- Closes a service opening in the side of a machine hood, and keeps metal dust out.
- Datum: the middle of the opening, which is 200 mm long and 168 mm high, in flat sheet.
- The hood has four M3 nuts behind it, 220 mm apart lengthwise and 188 mm in height.
- The outside of the hood is free around the opening.
- It comes off with one key, without tools inside the hood.
- The hood is shaken at up to 2.7 g, as the drives stop it from 1333 mm/s in 33 mm, and people brush past it.
- The same piece must fit the left and right sides.
- 600 a year.

A flat plate laid over the opening is enough, since the hood's wall is flat and dust arrives without pressure. I make it 240 x 208 mm, so it overlaps by 20 mm all round and its four holes lie 10 mm inside its edges. The pattern is symmetrical, so one piece fits both sides.

It is laser-cut from 2 mm DC01 and painted. It weighs 0.24 x 0.208 x 0.002 x 7850 = 0.8 kg, so at 2.7 g each M3 screw holds 5 N. The 3.4 mm holes give enough play to find the nuts. Corners have a 15 mm radius, as people brush past them. There is no gasket: the overlap keeps out most dust, but it is no seal.

The model, in FreeCAD:

```python
"""Hood lid. The middle of the opening, on the hood's outer face, lies at (100, -18, 536); x points out of the hood, y runs lengthwise and z up."""

import FreeCAD as App
import Part
from FreeCAD import Vector

RIGHT = Vector(1, 0, 0)
SHEET = 2
CARRIAGE_HALF_W = 98
LID_YS, LID_ZS = (-138, 102), (432, 640)
LID_SCREWS = [(y, z) for y in (LID_YS[0] + 10, LID_YS[1] - 10) for z in (LID_ZS[0] + 10, LID_ZS[1] - 10)]

x0 = CARRIAGE_HALF_W + SHEET
part = Part.makeBox(SHEET, LID_YS[1] - LID_YS[0], LID_ZS[1] - LID_ZS[0], Vector(x0, LID_YS[0], LID_ZS[0]))
part = part.makeFillet(15, [e for e in part.Edges if abs(e.Length - SHEET) < 1e-4])

# Clearance holes
hole = 3.4
part = part.cut([Part.makeCylinder(hole / 2, SHEET + 2, Vector(x0 - 1, y, z), RIGHT) for y, z in LID_SCREWS])

result = part
Part.show(result)
```
